To pan the camera head of a mobile robot, a small gearmotor drives itself round a fixed gear. This part sits on the motor's shaft.

- Fixed gear: brass, module 1, 30 teeth, 20° pressure angle, 8 mm wide. Its axis is 24 mm from the motor's.
- Motor shaft: 8 mm, standing out 11 mm, with a 2 mm key from 3 to 10 mm off the motor's face.
- The gear's teeth lie between 3 and 11 mm off that face.
- Torque on the shaft: 4.8 N m at peak, in both directions, at 10 rpm.
- Closed, greased housing.

We need 5 a year.

Centres of 24 mm with 30 teeth of module 1 leave 18 teeth here. The face is 8 mm, matching the gear, and ends flush with the shaft. Only 3 mm of shaft stays bare at the motor, and the key doesn't reach it, so there is no hub.

Without a hub the key must work inside the toothed part. The root circle is 15.5 mm, and 2.75 mm of metal remains over the keyway. At peak the key carries 4.8 / 0.004 = 1,200 N on 7 × 0.8 mm, or 214 MPa. The teeth carry 533 N, which bends them at about 533 / (8 × 0.31) = 215 MPa. Both figures call for 42CrMo4. Steel also suits the brass gear as a partner, since the smaller wheel's teeth meet more often.

The blank is turned, hobbed and broached. The bore has 0.04 mm of play for retaining compound, which holds the pinion endways while the key takes the torque.

The model, in build123d:

```python
"""Pan pinion. Its z runs along the shaft toward the motor, from the shaft's end, 11 mm off the motor's face."""

import math
from types import SimpleNamespace as Sizes
from build123d import *

KEYS = {2: (2, 1.2, 1), 3: (3, 1.8, 1.4), 4: (4, 2.5, 1.8), 5: (5, 3, 2.3), 6: (6, 3.5, 2.8), 8: (7, 4, 3.3), 10: (8, 5, 3.3)}  # DIN 6885: height, depth in shaft and hub
SLIP = 0.04
BACKLASH = 0.08  # in modules


def polar(radius, angle, centre=(0, 0)):
    return centre[0] + radius * math.cos(math.radians(angle)), centre[1] + radius * math.sin(math.radians(angle))


def bolt_circle(d, count, start=0, centre=(0, 0)):
    return [polar(d / 2, start + 360 * k / count, centre) for k in range(count)]


def both(half, centre=0):
    return centre - half, centre + half


PAN = Sizes(at=(-172, 198), z=48, flange=44, thick=5, collar=21, rise=10, bore=10, seat=16, screws=bolt_circle(34, 4, 45), wheel=30, pinion=18)
HEAD_GEAR = Sizes(module=1, face=8, nose=2)
HEAD_MOTOR = Sizes(x=-24, front=18, length=58, width=40, height=33, d=34, can=88, shaft=8, key=2, out=11, screws=(-10, 10))


def level(z):
    return Plane.XY.offset(z)


def block(xs, ys, zs, mode=Mode.ADD):
    with Locations((sum(xs) / 2, sum(ys) / 2, sum(zs) / 2)):
        Box(abs(xs[1] - xs[0]), abs(ys[1] - ys[0]), abs(zs[1] - zs[0]), mode=mode)


def keyway(d, width, zs, count=1, play=0):
    """DIN 6885 ways, evenly round a bore from +x; one that slides on its key has play."""
    with PolarLocations(0, count):
        block((0, d / 2 + KEYS[width][2]), both((width + play) / 2), zs, Mode.SUBTRACT)


def half_tooth(module, teeth, r, shift, backlash=BACKLASH):
    """The angle from the middle of an involute tooth of 20 degrees to its flank, at the radius r."""
    pressure = math.radians(20)
    roll = math.acos(min(module * teeth / 2 * math.cos(pressure) / r, 1))
    return math.degrees((math.pi / 2 - backlash + 2 * shift * math.tan(pressure)) / teeth + math.tan(pressure) - pressure - math.tan(roll) + roll)


def gear_outline(module, teeth, z=0, shift=0, heights=(-1.25, 1), backlash=BACKLASH):
    """The first tooth lies on the x axis."""
    pitch = module * teeth / 2
    base, (root, tip) = pitch * math.cos(math.radians(20)), [pitch + (shift + height) * module for height in heights]
    foot = base if base > root + 0.1 else root
    flank = {r: half_tooth(module, teeth, r, shift, backlash) for r in (foot, (foot + tip) / 2, tip)}
    with BuildSketch(level(z)) as gear:
        with BuildLine():
            for k in range(teeth):
                middle = 360 * k / teeth
                for side in (-1, 1):
                    ThreePointArc(*[polar(r, middle + side * half) for r, half in flank.items()])
                    if foot > root:
                        Line(*[polar(r, middle + side * flank[foot]) for r in (root, foot)])
                ThreePointArc(*[polar(tip, middle + side * flank[tip]) for side in (-1, 0, 1)])
                Line(polar(root, middle + flank[foot]), polar(root, middle + 360 / teeth - flank[foot]))
        make_face()
    return gear.sketch


s = HEAD_GEAR
teeth = PAN.pinion
bore = HEAD_MOTOR.shaft
key = HEAD_MOTOR.key

with BuildPart() as pinion:
    extrude(gear_outline(s.module, teeth), amount=s.face)
    Hole((bore + SLIP) / 2)
    keyway(bore, key, (0, s.face))

result = pinion.part
```
